This piece grips a robot's welding torch and ties it to a support arm. Torches are changed on the shop floor, and each must return to the same height and angle.

From the torch's axis, x away from the arm, z = 0 on the torch's collar:

- Torch shank: Ø31.98 over its plastic insulating jacket, which is 3 mm thick. The Ø42 collar lies below z = 0. A key, 6 mm wide, stands 5.5 mm up from the collar and reaches 20 mm from the axis on the arm's side.
- Spanner flats on the torch begin at z = 62 and must stay free.
- Support arm: a flat face at x = −26, 24 mm wide and 11 mm thick. Holes for M5 × 20 screws at z = 12 and 38, y = 0; seats for Ø4 dowels, 10 mm long, at (y −7, z 5) and (y 7, z 45).
- The cable pulls along the torch with up to 100 N.
- The jacket must not be pierced or crushed.
- Yearly need: 400.

A split block suits this: it opens for a change and grips all round, which spares the plastic jacket. It is milled from 6061-T6, 50 mm high, and so leaves the spanner flats free.

The bore is 32 mm. A 2 mm slit on the side away from the arm is closed by two M4 screws. Even at 1 kN each they give about 2 × 0.2 × 2,000 = 800 N of friction against a 100 N pull, so they needn't be tightened hard.

The torch's collar against the lower face sets the height. A keyway, 6 mm wide and 6 mm deep, sets the angle. It runs out to 23 mm with a round end, so its straight sides reach to the end of the key.

The flat back leaves 10 mm of metal behind the bore. An M5 × 20 screw through the 11 mm arm enters by 9 mm and stops short of the jacket. Two 4 mm dowel holes, reamed 5 mm deep, match the arm's seats at opposite corners, far enough apart to fix the angle well.

CAD program (CadQuery, mm):

```python
"""Torch clamp."""

from math import radians, tan
import cadquery as cq

DOWEL = 4
LEAD = 0.5  # chamfer at the bore's upper end
CLEAR = {3: 3.4, 4: 4.5, 5: 5.5, 6: 6.6, 8: 9, 10: 11, 16: 18}
POINT, REAM = 140, 0.2  # carbide drills, and what they leave for the reamer

SLIT = 2
TORCH_D = 32
COLLAR = [(-26, -21), (13, -21), (28, -12), (28, 12), (13, 21), (-26, 21)]
COLLAR_H = 50
COLLAR_MOUNTS, COLLAR_DOWELS, TORCH_KEY = [(0, 12), (0, COLLAR_H - 12)], [(-7, 5), (7, COLLAR_H - 5)], 6  # (y, z)
CLAMP_AT = [(21.5, z) for _, z in COLLAR_MOUNTS]

back, side = COLLAR[0]

collar = (
    cq.Workplane("XY")
    .polyline(COLLAR).close()
    .extrude(COLLAR_H)
    .edges("|Z").filter(lambda e: abs(e.Center().x - COLLAR[1][0]) < 0.01).fillet(14)
    .edges("|Z and <X").fillet(9)
    .edges("|Z and >X").fillet(4)
)

# Torch bore, slit and keyway
collar = (
    collar.faces(">Z").workplane(origin=(0, 0, 0)).hole(TORCH_D)
    .faces(">Z").edges(cq.selectors.RadiusNthSelector(-1)).chamfer(LEAD)
)
slit = cq.Workplane("XY").box(40, SLIT, COLLAR_H, centered=(False, True, False))
key_x0, key_x1 = -TORCH_D / 2 - 7, -8
keyway = (
    cq.Workplane("XY")
    .center((key_x0 + key_x1) / 2, 0)
    .slot2D(key_x1 - key_x0, TORCH_KEY)
    .extrude(6)
)
collar = collar.cut(slit).cut(keyway)

# Mounting threads, through to the bore
mounts = cq.Workplane("YZ", origin=(back, 0, 0)).pushPoints(COLLAR_MOUNTS).circle(5 / 2).extrude(10.5)
collar = collar.cut(mounts)

# Blind dowel holes, reamed right down to the drill's cone
tip = (DOWEL - REAM) / 2 / tan(radians(POINT / 2))
dowel_hole = (
    cq.Workplane("XY")
    .polyline([(back, 0), (back, DOWEL / 2), (back + 5, DOWEL / 2), (back + 5 + tip, 0)]).close()
    .revolve(360, (0, 0), (1, 0))
)
for y, z in COLLAR_DOWELS:
    collar = collar.cut(dowel_hole.translate((0, y, z)))

# Clamp screws: counterbores, clearance holes up to the slit, threads beyond it
clamp_spots = cq.Workplane("XZ", origin=(0, side, 0)).pushPoints(CLAMP_AT).circle(8 / 2).extrude(-12)
clamp_holes = (
    cq.Workplane("XZ", origin=(0, side + 12, 0))
    .pushPoints(CLAMP_AT)
    .circle(CLEAR[4] / 2)
    .extrude(-(9 - SLIT / 2))
)
clamp_taps = cq.Workplane("XZ", origin=(0, SLIT / 2, 0)).pushPoints(CLAMP_AT).circle(4 / 2).extrude(-17)

result = collar.cut(clamp_spots).cut(clamp_holes).cut(clamp_taps)
```
